One blade of a four-blade propeller that turns anticlockwise seen from above. Four blades together must lift 48 N at about 7,700 rpm on 1.02 N m, and 53 N at 8,100 rpm.

Datum: the shaft axis. The blade swings freely on a 6 mm post, 17 mm out, so that it yields to a knock; it should reach at least 70 degrees each way before it meets the next root, 90 degrees round. Hub and upper plate are 5.1 mm apart, with round lobes of 9 mm radius about the post. A PTFE washer, 12 x 0.5 mm, lies under the root. On top, an O-ring (6 mm bore, 1.5 mm cord) round the post must rub lightly on the upper plate.

The tip may reach 210 mm. It flies outdoors in sun and dust, and blades are paired by weight. We need 2,400 a year.

At this volume, and with weights that must repeat, the blade is moulded, in PA6-GF30 for stiffness and toughness.

The root is a 4.4 mm thick eye of 9 mm radius, leaving 0.2 mm of play over the washer. Its bore is 6.2 mm. A recess 1 mm deep holds the O-ring, which the upper plate squeezes by a fifth.

The tip is at 190.5 mm. Chord falls from 29.5 mm near radius 51 to 17 mm at 168, and thickness from 3.2 to 0.8 mm. Pitch is about 7 inches toward the tip.

At some 10.5 g, centred 78 mm out, the blade pulls 590 N at 8,100 rpm. The eye's net section of 48 mm² sees 12 MPa. Where the root leaves the lobes, lift adds bending, and the sum is about 40 MPa. So the thick root runs on as a tongue to radius 41 mm; just past it the thin section sees most, an estimated 65 MPa.

The part in build123d (millimetres):

```python
"""Blade CCW."""

import math
from functools import cache
from build123d import *

PIVOT_R = 17
ROOT_R = 9
ROOT_T = 4.4
PIVOT_D = 6
PIVOT_PLAY = 0.2
RECESS_D = 9.6
RECESS_DEEP = 1
TONGUE_END, TONGUE_R, TONGUE_BLEND = 41, 4.5, 0.8
BLADE_EDGE, CAMBER = 0.6, 0.04
BLADE_ROWS = [
    (21, 6.5, 0, -6.5, 0, 2.4), (25, 8.2, 0, -8.1, -0.1, 2.7), (30, 9.5, 0.1, -9, -1.4, 3), (36, 11, 0.7, -10.6, -3.8, 3.2),
    (43, 12.4, 1.4, -13, -6.2, 3.2), (51, 13, 2, -14.9, -7.6, 3.2), (61, 13.3, 2.4, -14.4, -7.2, 3), (75, 13.7, 2.6, -12.3, -5.7, 2.8),
    (92, 14.1, 2.8, -9.8, -4.1, 2.6), (110, 14.5, 3.1, -7.4, -2.6, 2.3), (128, 14.9, 3.5, -5.2, -1.1, 2.1), (145, 15.3, 3.8, -3.2, 0.2, 1.9),
    (158, 15.6, 4.1, -1.9, 1, 1.7), (168, 15.6, 4.4, -1.2, 1.6, 1.6), (175, 13.9, 4.4, -1, 2, 1.5), (181, 10.1, 4.1, -1.1, 2.3, 1.3),
    (186, 5.4, 3.6, -1.2, 2.6, 1.1), (190.5, 0.4, 3.1, -1.4, 2.9, 0.8)]
AEROFOIL = [(0, 0), (0.05, 0.58), (0.17, 0.92), (0.35, 1), (0.56, 0.83), (0.78, 0.48), (1, 0)]  # share of chord, share of thickness


def polar(radius, angle):
    return radius * math.cos(math.radians(angle)), radius * math.sin(math.radians(angle))


def blade_point(row, share, lift=0.0):
    """A point at that share of the chord, lifted off the camber line; the pivot is the origin."""
    radius, lead_y, lead_z, trail_y, trail_z, _ = row
    camber = CAMBER * (lead_y - trail_y) * min((radius - BLADE_ROWS[0][0]) / 30, 1)
    return radius - PIVOT_R, lead_y + (trail_y - lead_y) * share, lead_z + (trail_z - lead_z) * share + 4 * camber * share * (1 - share) + lift


def blade_section(row):
    back, face = ([blade_point(row, share, side * (BLADE_EDGE + (row[5] - BLADE_EDGE) * full) / 2) for share, full in AEROFOIL] for side in (1, -1))
    steps = list(range(len(AEROFOIL)))
    return Face(Wire([Edge.make_spline(back, parameters=steps), Edge.make_line(back[-1], face[-1]), Edge.make_spline(face[::-1], parameters=steps), Edge.make_line(face[0], back[0])]))


@cache
def make_blade_ccw():
    reach = TONGUE_END - TONGUE_R - PIVOT_R
    flank = math.degrees(math.acos((ROOT_R - TONGUE_R) / reach))
    (x0, y0), (x1, y1) = polar(ROOT_R, flank), polar(TONGUE_R, flank)
    sections = [blade_section(row) for row in BLADE_ROWS]
    with BuildPart() as blade:
        with BuildSketch():
            with BuildLine():
                ThreePointArc((x0, y0), (-ROOT_R, 0), (x0, -y0))
                Line((x0, -y0), (reach + x1, -y1))
                ThreePointArc((reach + x1, -y1), (reach + TONGUE_R, 0), (reach + x1, y1))
                Line((reach + x1, y1), (x0, y0))
            make_face()
        extrude(amount=ROOT_T / 2, both=True)
        fillet(blade.edges().filter_by(Plane.XY), TONGUE_BLEND)
        loft(sections)
        with Locations((0, 0, ROOT_T / 2)):
            CounterBoreHole((PIVOT_D + PIVOT_PLAY) / 2, RECESS_D / 2, RECESS_DEEP)
    return blade.part


result = make_blade_ccw()
```
